Green lamps at the tips of a drone's six arms help the pilot to see it, and this is the clear cover of one. It closes a round metal seat with a 35.2 mm bore and a 40 mm outside. A slit 2 mm wide runs along the seat's whole underside and out through its end face. From the seat's end face, the arm tube ends 8 mm inside; a lamp board, 34.6 mm across and 1.6 mm thick, lies against the tube's end and must be held there. The LEDs face outward. When the arm is folded down for transport the cover is its lowest point, so it may stand out 40 mm at most, and it will be knocked. Spray and hose water must stay out. The yearly number is 1,800.

Knocks and a need for clear plastic lead to polycarbonate, and 1,800 a year is enough to pay for a small injection mould.

A skirt enters the seat and a 37 mm shoulder stops on its end face. The skirt is 6.4 mm long, exactly the 8 mm to the tube less the board's 1.6 mm, so it traps the board without a screw. Board thickness varies by 10%, though: a thin board would be 0.16 mm loose, and a thick one holds the shoulder off by as much. Nor does it leave any room for sealant. So the skirt must be 0.5 mm shorter than drawn, 5.9 mm: that leaves 0.34 to 0.66 mm, which soft sealant on the board's rim fills, and once cured it holds the board. The skirt fits the bore with 0.05 mm of play a side at the shoulder and 0.13 mm at its end, which gives draft and a place for the adhesive that holds it. That adhesive can't keep water out alone: the slit leads past it to the board's edge, and from there to the LEDs and into the tube. So a bead of neutral-cure silicone must also go all round each face of the board's rim, one against the tube's end and one under the skirt's.

Outside, the cover stands out 19 mm and tapers to an 8 mm radius, so a knock glances off. The wall is 2 mm at the end and thickens to about 3.3 mm at the shoulder. The mould parts at the shoulder: the outside tapers away from it both ways, and the inside narrows steadily toward the tip.

The part in CadQuery (millimetres):

```python
"""Lamp cover. Origin in the seat's end face, on the bore's axis; z points out of the seat."""

import cadquery as cq

TUBE_D = 35
CLAMP_X = (-52, 30)
CLAMP_BORE = TUBE_D + 0.2
TUBE_END = 22
LAMP_BOARD_T = 1.6
LENS_D, LENS_LENGTH, LENS_WALL, LENS_EDGE = 37, 19, 2, 8

LENS_SKIRT = CLAMP_X[1] - TUBE_END - LAMP_BOARD_T


def lens_room():
    """Inside of the lens, from the end of its skirt."""
    r, top = TUBE_D / 2 - LENS_WALL, LENS_LENGTH - LENS_WALL
    return (
        cq.Workplane("XZ")
        .polyline([(0, -LENS_SKIRT), (r + 0.1, -LENS_SKIRT), (r - 1.2, top), (0, top)])
        .close()
        .revolve(360, (0, 0, 0), (0, 1, 0))
        .edges(">Z")
        .fillet(LENS_EDGE - LENS_WALL)
    )


lens = (
    cq.Workplane("XZ")
    .polyline([
        (0, -LENS_SKIRT),
        (CLAMP_BORE / 2 - 0.13, -LENS_SKIRT),
        (CLAMP_BORE / 2 - 0.05, 0),
        (LENS_D / 2, 0),
        (LENS_D / 2 - 2.2, LENS_LENGTH),
        (0, LENS_LENGTH),
    ])
    .close()
    .revolve(360, (0, 0, 0), (0, 1, 0))
    .edges(">Z")
    .fillet(LENS_EDGE)
    .cut(lens_room())
)

result = lens
```
